When a rolling access stair is parked against a machine, a gap remains between its landing and the machine's deck. This piece bridges it at one of the landing's side gates, which is 860 mm wide. The deck's floor lies 26 mm higher than the landing, so the bridge ends against the deck's edge. Two rail posts flank the deck's gate, with 732 mm clear between them, and stand out 59 mm from that edge. Measure outward from the landing's edge and sideways from the gate's middle. Two brackets, each 20 mm thick, stand out from the landing at 265 mm to each side and reach 180 mm. Their tops lie 5 mm below the walking surface, which the bridge must continue without a step. It must bear one person of 100 kg standing anywhere on it, and its free end shouldn't catch clothing or the deck's edge as the stair is rolled up. It stands outdoors in the wet. Eight are needed a year, two for each stair.

The level of the brackets leaves exactly 5 mm, so a 5 mm plate lies flush with the landing. Its width follows the gate, 860 mm, and it reaches out 200 mm, which is 20 past the brackets.

At 860 mm throughout it wouldn't reach the deck: that is 128 mm too wide to pass between the deck's rail posts, and it would stop against them with a gap of 59 mm left open. So its outer 70 mm are only 680 mm wide. That leaves 26 mm to each post at the sides, and the full width ends 11 mm short of them.

All corners but the two at the landing have a radius of 20 mm, so nothing sharp leads when the stair is rolled against the deck, and no crack starts where the width steps in. The two at the landing stay square to meet it.

The worst place to stand is an outer end of the full width, 155 mm beyond a bracket and 130 mm from the landing. Held by the bracket alone, 1 kN there gives 155 Nm on a strip 130 wide and 5 thick: 286 MPa, too much for mild steel S235. So the plate gets a full-depth weld along the landing's edge, ground flush on top. Held by that weld, 1 kN gives 130 Nm on the 155 mm beyond a bracket, 201 MPa, which S235 bears.

It is a flat cut piece without holes or bends, welded to the landing and both brackets and painted orange. Plain paint is slippery in the wet, so the top also gets a coat with grit in it.

The part in CadQuery (millimetres):

```python
"""Side flap."""

import cadquery as cq

FLAP = (200, 5)
SIDE_GATE_HALF = 430
SHOULDER, TIP_HALF = 130, 340  # the full width ends short of the deck's rail posts, and the tip passes between them


def flap(half):
    """Bridges from a gate of the landing to a deck; its top gets a gritted coat."""
    return (
        cq.Workplane("XY")
        .polyline([(0, -half), (SHOULDER, -half), (SHOULDER, -TIP_HALF), (FLAP[0], -TIP_HALF),
                   (FLAP[0], TIP_HALF), (SHOULDER, TIP_HALF), (SHOULDER, half), (0, half)])
        .close()
        .extrude(FLAP[1] / 2, both=True)
        .edges("|Z and (not <X)")
        .fillet(20)
    )


result = flap(SIDE_GATE_HALF)
```
